- Carries a short notice to fitters, near the connectors at a motor's rear end.
- The place is a corner of a painted casting, 76 mm long in the direction of the shaft. Datum: the line where a flat strip runs smoothly into a hollow of 20.5 mm radius. The strip is 11 mm wide, but only 10 mm for 43.6 mm of its length, where a gasket's channel is milled along its outer edge. The hollow turns through 86 degrees, about 31 mm of arc.
- No holes may be made in the casting there.
- Oil, hosed water, up to 100 °C.
- 3,000 a year.

With no holes allowed, the label has to stick. The flat strip alone is too narrow for text, so I let the label run on into the hollow: 8.5 mm on the flat and 42 degrees of the curve, another 15 mm. That makes it 23.5 by 54, and it stops about half-way round the hollow, where it can still be read from one side.

Its long edge lies 10 - 8.5 = 1.5 mm inside the narrow part of the strip, which leaves room for placing it by hand.

PET film stands oil and this heat. At 0.2 thick, bending it to a 20.5 radius strains its surface by only 0.1 / 20.5 = 0.5%, so little force tries to lift it off. The corners have a 3 mm radius, since a sharp one peels first. It is cut flat on a steel-rule die and curved to the hollow as it is applied.

The model, in FreeCAD:

```python
"""Notice label. Flat for x < 0, then wrapped up round the corner scoop; its adhesive side is down."""

import math

import FreeCAD as App
import Part
from FreeCAD import Vector

SCOOP_R = 20.5
LABEL_L = 54
LABEL_FLAT = 8.5
LABEL_WRAP = 42
LABEL_T = 0.2
LABEL_CORNER_R = 3


def wrap_point(radius, angle):
    a = math.radians(angle)
    return Vector(radius * math.sin(a), -LABEL_L / 2, SCOOP_R - radius * math.cos(a))


def wrap_arc(radius):
    return Part.Arc(*[wrap_point(radius, a) for a in (0, LABEL_WRAP / 2, LABEL_WRAP)]).toShape()


outer = wrap_arc(SCOOP_R)
inner = wrap_arc(SCOOP_R - LABEL_T)
flat_bottom = Vector(-LABEL_FLAT, -LABEL_L / 2, 0)
flat_top = Vector(-LABEL_FLAT, -LABEL_L / 2, LABEL_T)
profile = Part.Wire([
    Part.makeLine(flat_bottom, wrap_point(SCOOP_R, 0)),
    outer,
    Part.makeLine(wrap_point(SCOOP_R, LABEL_WRAP), wrap_point(SCOOP_R - LABEL_T, LABEL_WRAP)),
    inner,
    Part.makeLine(wrap_point(SCOOP_R - LABEL_T, 0), flat_top),
    Part.makeLine(flat_top, flat_bottom),
])
label = Part.Face(profile).extrude(Vector(0, LABEL_L, 0))

# Cutter that rounds the two corners of an end at x = 0
rounded = Part.makeBox(LABEL_L, LABEL_L, 2, Vector(-LABEL_L, -LABEL_L / 2, -1))
rounded = rounded.makeFillet(LABEL_CORNER_R, [e for e in rounded.Edges if e.BoundBox.ZLength > 1])
cutter = Part.makeBox(2 * LABEL_CORNER_R, 2 * LABEL_L, 2, Vector(-LABEL_CORNER_R, -LABEL_L, -1)).cut(rounded)

flat_end = App.Placement(Vector(-LABEL_FLAT, 0, 0), App.Rotation(Vector(0, 0, 1), 180))
wrapped_end = App.Placement(Vector(0, 0, 0), App.Rotation(Vector(0, 1, 0), -LABEL_WRAP), Vector(0, 0, SCOOP_R))
for end in (flat_end, wrapped_end):
    label = label.cut(cutter.transformed(end.toMatrix()))

result = label.removeSplitter()
Part.show(result)
```
